A gloved finger presses this piece to release the lid of a bench centrifuge, and a hard thumb may put 80 N on it. It works through a slot of 26.8 x 4.9 mm in a 2.2 mm curved wall, whose outside is 77.5 mm in front of the spin axis, and must never fall out of it. Behind, it pushes a slider 3 mm inward; the slider's nose is 71.5 mm from the axis and carries a tongue 5 mm wide, 3 mm high and 2.7 mm long on the slot's centre line. The slider is lowered away from the button, or raised to it, when the machine is closed from below. A spring behind the slider returns both with 4 to 6.4 N. Yearly need: 20,000, wiped with ethanol.

The button must still stand proud when pressed, so its face reaches 82 mm from the axis: 4.5 mm out at the middle, 1.5 mm after the 3 mm stroke. The face is curved to a 32 mm radius and its edges are rounded for a glove.

A flange 3 mm wider and higher than the face sits behind the wall and overlaps the slot by about 1.3 mm all round. The spring holds it there, so no screw or snap is needed. At the back a socket, 0.2 mm larger than the slider's tongue, is open and flared downward, so the tongue finds its way in from below during closing.

It is moulded in polycarbonate. Three pockets core it from behind, leaving a 1.5 mm front and 1.3 mm walls above and below; the ribs between them back the face under the thumb.

CAD program (build123d, mm):

```python
"""Button. The spin axis is z, the face looks to -y, and the slot's centre line is at z = 17.2."""

from math import radians, tan
from build123d import *

WALL = 2.2
RIB = 1.3
SKIRT_Z = 5
DECK_Z = 52.5
SKIRT = [(80, SKIRT_Z), (76.9, 20), (70.3, 44)]  # an arc, (r, z)
FLANK_X, FLANK_R, FLANK_LEAN = 75, 110, 7.5
BACK_Y = 65
BACK_LEAN = 2
HINGE_Z = 36.5
BUTTON_W, BUTTON_H, BUTTON_Z, BUTTON_Y, BUTTON_R = 26.5, 4.6, 17.2, -82, 32
LATCH_W = 5
NOSE_Y = -71.5
TENON_H, TENON_L, TENON_PLAY = 3, 2.7, 0.2


def back_y(z, y=BACK_Y):
    return y + (HINGE_Z - z) * tan(radians(BACK_LEAN))


def outline(points):
    """A face through corners (u, v); a third number rounds that corner."""
    with BuildSketch() as face:
        Polygon(*[p[:2] for p in points], align=None)
        for u, v, radius in (p for p in points if len(p) == 3):
            fillet(face.vertices().sort_by_distance((u, v, 0))[0], radius)
    return face.sketch


def across(points, width=240):
    """An outline (y, z) extruded to both sides along x."""
    with BuildPart() as body:
        with BuildSketch(Plane.YZ):
            add(outline(points))
        extrude(amount=width / 2, both=True)
    return body.part


def behind(y):
    return across([(back_y(0, y), 0), (120, 0), (120, 120), (back_y(120, y), 120)])


def skirt(inset=0):
    """The round skirt with its flattened flanks and back."""
    with BuildPart() as body:
        with BuildSketch(Plane.YZ):
            with BuildLine():
                side = ThreePointArc(*[(r - inset, z) for r, z in SKIRT])
                Polyline(side @ 0, (0, SKIRT_Z), (0, SKIRT[-1][1]), side @ 1)
            make_face()
        revolve(axis=Axis.Z)
        with BuildSketch(Plane.XY.offset(SKIRT_Z)):
            with BuildLine():
                right = CenterArc((FLANK_X - FLANK_R, 0), FLANK_R - inset, -60, 60)
                CenterArc((0, 0), FLANK_X - inset, 0, 180)
                left = CenterArc((FLANK_R - FLANK_X, 0), FLANK_R - inset, 180, 60)
                Line(left @ 1, right @ 0)
            make_face()
        extrude(amount=DECK_Z, taper=FLANK_LEAN, mode=Mode.INTERSECT)
        add(behind(BACK_Y - inset), mode=Mode.SUBTRACT)
    return body.part


with BuildPart() as button:
    with BuildSketch(Plane.XZ.offset(70)):
        with Locations((0, BUTTON_Z)):
            RectangleRounded(BUTTON_W, BUTTON_H, 1)
    extrude(amount=14, taper=0.5)
    with Locations((0, BUTTON_Y + BUTTON_R, BUTTON_Z)):
        Cylinder(BUTTON_R, 10, mode=Mode.INTERSECT)
    fillet(button.faces().sort_by(Axis.Y)[0].edges(), 0.7)
    # flange behind the skirt
    with BuildPart():
        with Locations((0, -74, BUTTON_Z)):
            Box(BUTTON_W + 3, 10, BUTTON_H + 3)
        add(skirt(WALL), mode=Mode.INTERSECT)
    add(skirt(WALL + RIB), mode=Mode.SUBTRACT)
    # socket, which the latch's tenon enters from below; the spring keeps the button between latch and skirt
    with BuildPart():
        with BuildSketch(Plane.XZ.offset(-NOSE_Y)):
            with Locations((0, BUTTON_Z)):
                Rectangle(LATCH_W + 2 * RIB, TENON_H + 2 * RIB)
        extrude(amount=5, taper=-1)
        add(skirt(WALL + 0.5), mode=Mode.INTERSECT)
    w, h = (LATCH_W + TENON_PLAY) / 2, (TENON_H + TENON_PLAY) / 2
    with BuildSketch(Plane.XZ.offset(-NOSE_Y)):
        with Locations((0, BUTTON_Z)):
            Polygon((w, h), (-w, h), (-w, -h), (-w - 1.4, -h - 3), (w + 1.4, -h - 3), (w, -h), align=None)
    extrude(amount=TENON_L + TENON_PLAY, mode=Mode.SUBTRACT)
    # cored from behind
    with BuildPart(mode=Mode.SUBTRACT):
        with BuildSketch(Plane.XZ.offset(70)):
            for x, width in ((-7.7, 8.2), (0, 4.6), (7.7, 8.2)):
                with Locations((x, BUTTON_Z)):
                    RectangleRounded(width, BUTTON_H - 2 * RIB, 0.5)
        extrude(amount=14, taper=0.5)
        with Locations((0, BUTTON_Y + BUTTON_R, BUTTON_Z)):
            Cylinder(BUTTON_R - 1.5, 10, mode=Mode.INTERSECT)

result = button.part
```
